We need the lid of an electronics box that also carries a lidar. Origin: the lidar's axis, x toward the rear.

The box's panels end under the lid, with outer faces at x = -115 and 94 and y = ±130. Four posts with M6 threads in their ends stand at x = -98 and 77, y = ±113. The lidar is 103 mm across and weighs 0.83 kg. A half-inch long 1/4-20 screw from below holds it, and two 4 mm pins at y = ±44.45 locate it. Its cable leaves to the rear.

Four upright blades, 8 mm thick, stand on the diagonals from radius 58 to 103 and carry a roof, mast and antenna of 2.5 kg. They have M4 threads at radii 66 and 95. A branch may push the antenna with 50 N, 430 mm up. It rains on all this, and water must not stand round the lidar. Five a year.

The branch gives 21.5 N m, or about 190 N up and down at each pair of blades, so the lid must be stiff under the blades rather than everywhere. I start from 15 mm 6061 plate, 209 x 260 mm, which covers the panels' top edges, and mill pockets 12 mm deep from below. They leave a 3 mm skin, take off about 0.6 kg, and keep full thickness along the diagonals and at the posts.

The lidar sits in a round seat, 105 mm across and 8 mm deep. That leaves 7 mm of plate, so the half-inch screw still gets more than 5 mm of thread. A seat would collect rain, so a 16 mm wide channel at the same depth runs out to the rear edge. It drains the water and lets the cable out.

The post screws' heads are sunk 7 mm. Seat and holes are milled in one set-up, which keeps the pins true to the posts.

The model, in CadQuery:

```python
"""Top plate. It covers the upper panels' top edges. Its origin lies under the lidar."""

import math
import cadquery as cq

SIDES = (-1, 1)
CLEAR = {3: 3.4, 4: 4.5, 5: 5.5, 6: 6.6, 8: 9}  # clearance holes by thread
POST = 30
POST_FRONT = -425
POST_REAR = -250
UPPER_POST_Y = 113
TOWER_X, TOWER_L = (POST_FRONT + POST_REAR) / 2, POST_REAR - POST_FRONT + POST
PANEL_T = 2
TOP_PLATE_T = 15
LIDAR_X = -327
LIDAR_D = 103
LIDAR_SUNK = 8
LIDAR_PINS = 88.9
LIDAR_SEAT_D, DRAIN_W, TOP_HEAD_D, TOP_COUNTERBORE = LIDAR_D + 2, 16, 11, 7
POCKET_DEEP, POCKET_R = 12, 8  # top plate and roof are hollowed from below
TOP_POCKETS = [(-83, 0, 47, 116), *((-10, side * 99, 135, 46) for side in SIDES), *((73, side * 36, 26, 44) for side in SIDES)]  # x, y, length, width
BLADE_SCREWS = (66, 95)


def ring(diameter, count=4, start=0):
    """Points on a pitch circle."""
    return [(diameter / 2 * math.cos(a), diameter / 2 * math.sin(a)) for a in (math.radians(start + k * 360 / count) for k in range(count))]


BLADE_HOLES = [point for r in BLADE_SCREWS for point in ring(2 * r, 4, 45)]
UPPER_POSTS = [(x, side * UPPER_POST_Y) for x in (POST_FRONT, POST_REAR) for side in SIDES]

middle = TOWER_X - LIDAR_X
plate = (
    cq.Workplane("XY")
    .moveTo(middle, 0)
    .rect(TOWER_L + 2 * PANEL_T, 2 * (UPPER_POST_Y + PANEL_T) + POST)
    .extrude(TOP_PLATE_T)
    .edges("|Z")
    .fillet(2)
)

# the lidar's seat, and the way out for its cable and the rain
plate = (
    plate.copyWorkplane(cq.Workplane("XY", origin=(0, 0, TOP_PLATE_T)))
    .moveTo(0, 0)
    .circle(LIDAR_SEAT_D / 2)
    .cutBlind(-LIDAR_SUNK)
    .moveTo(TOWER_L / 2, 0)
    .rect(TOWER_L, DRAIN_W)
    .cutBlind(-LIDAR_SUNK)
)

for x, y, length, width in TOP_POCKETS:
    pocket = (
        cq.Workplane("XY", origin=(x, y, 0))
        .rect(length, width)
        .extrude(POCKET_DEEP)
        .edges("|Z")
        .fillet(POCKET_R)
    )
    plate = plate.cut(pocket)

posts = [(x - LIDAR_X, y) for x, y in UPPER_POSTS]
result = (
    plate.copyWorkplane(cq.Workplane("XY", origin=(0, 0, TOP_PLATE_T)))
    .pushPoints(posts)
    .cboreHole(CLEAR[6], TOP_HEAD_D, TOP_COUNTERBORE)
    .pushPoints([(0, 0)])
    .hole(CLEAR[6])
    .pushPoints([(0, side * LIDAR_PINS / 2) for side in SIDES])
    .hole(4)
    .pushPoints(BLADE_HOLES)
    .hole(CLEAR[4])
)
```
